A hand lever shifts a gear through the roof of an oil-filled gearbox, and its upright spindle needs a bearing there. The spindle is 17.92 mm across and carries an O-ring 7 to 10 mm above the top of a 6 mm cover plate. The underside of its head stands 16.3 mm above that plate top, and the shift crank's upper face lies 21 mm below it. The plate has a 26.3 mm hole, the casing under it a 27 mm one, and a breather leaves a free radius of 31 mm round the spindle above the plate. The driver pushes with about 100 N, 49 mm above the plate, in dust and rain. We build 300 gearboxes a year.

Head and crank are 37.3 mm apart, so a bush 36.7 mm long between them also stops the spindle from moving up or down, with 0.6 mm of play. No collar or clip is needed. That length is twice the spindle's diameter, which keeps the lever from rocking under a sideways push.

It is turned from S235 with an 18 mm bore. Hand shifting is slow and the gearbox oil reaches the lower end, so the spindle runs straight in the steel. The bore is smooth past the O-ring, and chamfers at both ends lead the ring in without cutting it.

Outside there are two diameters. The lower 26 mm spigot is 20.7 mm long and passes through plate and casing. The upper 44 mm collar sits on the plate, sets the height and gives a long round seam for the weld, which also seals against oil.

CAD program (OpenSCAD, mm):

```openscad
// Turret. The origin is on the axis at the spigot's lower end, with z up; the top of the cover plate is at z = 20.7.

$fn = 96;

spigot_d = 26;
spigot_length = 20.7;
head_d = 44;
head_length = 16;
bore_d = 18;
edge = 0.5;

module turret() {
    spigot_r = spigot_d / 2;
    head_r = head_d / 2;
    bore_r = bore_d / 2;
    top = spigot_length + head_length;

    rotate_extrude()
        polygon([
            // outside
            [spigot_r - edge, 0],
            [spigot_r, edge],
            [spigot_r, spigot_length],
            [head_r - edge, spigot_length],
            [head_r, spigot_length + edge],
            [head_r, top - edge],
            [head_r - edge, top],
            // bore
            [bore_r + edge, top],
            [bore_r, top - edge],
            [bore_r, edge],
            [bore_r + edge, 0]
        ]);
}

turret();
```
